- Sets how much weld bead a milling head leaves: turned by hand, it raises and lowers a fork through 1.8 mm within about 130°, and must stay where it is put.
- Positions along its axis, from the cutter's middle:
  - cover with a 12 bore, -47 to -38, and an M4 brass-tipped lock screw that presses on the journal in it at -43.5
  - fork with a slot 18.06 high, -25.5 to 25.5
  - housing with a blind 10 bore, 26 to 38
  - knob from -47.8 outward, bore 12 and 22 deep, with a 4 mm cross pin 9 from its inner end
- Two 4 mm stop pins stand 9 out of the cover's inner face at radius 16, 160° apart, and must end the rotation.
- The fork presses on it with up to 745 N.
- Chips and damp. 25 a year.

Staying put even with the lock screw slack asks for a small throw on a large diameter. An eccentric of 18 with a throw of 1 gives the 1.8 mm over 131°. The fork's 745 N then turn it with 0.75 N m, and friction on the eccentric and both journals holds that from a coefficient of 0.07 up. The cutter's shaking can still make it creep, so the lock screw is tightened on the journal after each setting.

It is one piece of 303 stainless, which turns well and doesn't rust in its bores. Both journals, 11.96 and 9.96, are turned on centre, then the eccentric in offset jaws. It is supported at both ends, so the 10 mm tip carries about 430 N and bends with only 24 MPa at its shoulder.

Between cover and fork a collar of 22 remains, 12 long. It keeps the cam from being pulled out, and a 4 mm cross hole in it takes the pin that meets the stops. A second cross hole is for the knob.

CAD program (FreeCAD, mm):

```python
"""Depth cam."""

import FreeCAD as App
import Part
from FreeCAD import Vector

X = Vector(1, 0, 0)
Y = Vector(0, 1, 0)
Z = Vector(0, 0, 1)
LEAD_IN = 0.5  # at seats and shaft ends
PLAY = 0.04  # running fits, off the shaft

KNOB_HUB = 20
KNOB_BORE = 12
KNOB_DEEP = 22
KNOB_PIN = 9
KNOB_PIN_D = 4
HEAD_FROM = -40
CHAMBER_TO = 26
COVER_T = 7
COVER_SPIGOT = 2
CAP_FACE = HEAD_FROM - COVER_T
CAM_D = 18
CAM_THROW = 1
CAM_TIP = 10
CAM_COLLAR = 22
FORK_HALF = 25.5
CAM_PIN = Vector(0, 0, -33)
WAVE_HIGH = 0.8
DEPTH_KNOB = CAP_FACE - WAVE_HIGH
CAM_STEPS = [(KNOB_BORE - PLAY, HEAD_FROM + COVER_SPIGOT), (CAM_COLLAR, FORK_HALF), (CAM_TIP - PLAY, 36)]


def spun(outline):
    """An outline of (radius, z) revolved about z."""
    points = [Vector(r, 0, z) for r, z in outline]
    face = Part.Face(Part.makePolygon(points + points[:1]))
    return face.revolve(Vector(0, 0, 0), Z, 360)


def stepped(start, steps):
    """The outline of a shaft from its (diameter, end) steps, with a lead-in on each outer corner."""
    outline, sizes = [(0, start)], [0, *(d for d, _ in steps), 0]
    for k, (d, end) in enumerate(steps):
        r = d / 2
        outline += [(r - LEAD_IN, start), (r, start + LEAD_IN)] if d > sizes[k] + 2 * LEAD_IN else [(r, start)]
        outline += [(r, end - LEAD_IN), (r - LEAD_IN, end)] if d > sizes[k + 2] + 2 * LEAD_IN else [(r, end)]
        start = end
    return outline + [(0, start)]


def pin_hole(d, half, centre, way):
    """A cylinder reaching half its length each way from the centre."""
    return Part.makeCylinder(d / 2, 2 * half, centre - way * half, way)


CAM_FROM = DEPTH_KNOB - KNOB_DEEP + 1

cam = spun(stepped(CAM_FROM, CAM_STEPS))
around = Part.makeCylinder(CAM_D, 2 * CHAMBER_TO, Vector(0, 0, -CHAMBER_TO))
around = around.cut(Part.makeCylinder(CAM_D / 2, 2 * CHAMBER_TO, Vector(CAM_THROW, 0, -CHAMBER_TO)))
cam = cam.cut(around)
cam = cam.cut(pin_hole(KNOB_PIN_D, KNOB_HUB, Vector(0, 0, DEPTH_KNOB - KNOB_PIN), X))
cam = cam.cut(pin_hole(KNOB_PIN_D, CAM_COLLAR, CAM_PIN, Y))

result = cam.removeSplitter()
Part.show(result)
```
